- Sits on top of a drone's carbon propeller and spreads the pressure of its two screws.
- Propeller hub: 21 mm across, flat top. The screws are M3 with 5.7 mm heads, 6 mm either side of the axis.
- The 4 mm motor shaft stands 1 mm above the hub, on the axis.
- The screws are 12 mm long, and pass 5 mm of hub before they reach their threads, which need at least 5 mm.
- Thrust of 20 N pulls the hub up against this part. It turns at up to 7,000 rpm, so it must be balanced by its shape.
- 1,200 a year, used outdoors.

Each screw holds 10 N of thrust plus its own tightening force. Bare heads would press that into the carbon close round the holes, so a plain disc spreads it.

The screws leave 12 − 5 − 5 = 2 mm at most for the cap. I take 1.5 mm, which gives 5.5 mm of thread. At 20 mm across, the disc covers nearly the whole hub without overhanging it, and leaves 2.3 mm of metal outside each screw hole.

The centre hole is 4.4 mm, so the shaft's end enters it without touching, and the screw holes are 3.4 mm. The shape is symmetrical about the axis and needs no balancing cut. With no step or thread in it, it needs only laser-cutting from 6061 sheet, tumbling and anodising.

The model, in FreeCAD:

```python
"""Propeller cap."""

import FreeCAD as App
import Part
from FreeCAD import Vector

PROP_HOLES = [(0, 6), (0, -6)]  # 12 mm propeller pattern
CAP_D, CAP_T = 20, 1.5
CAP_HOLES = {4.4: [(0, 0)], 3.4: PROP_HOLES}

cap = Part.makeCylinder(CAP_D / 2, CAP_T)
for diameter, places in CAP_HOLES.items():
    for x, y in places:
        cap = cap.cut(Part.makeCylinder(diameter / 2, CAP_T, Vector(x, y, 0)))

result = cap
Part.show(result)
```
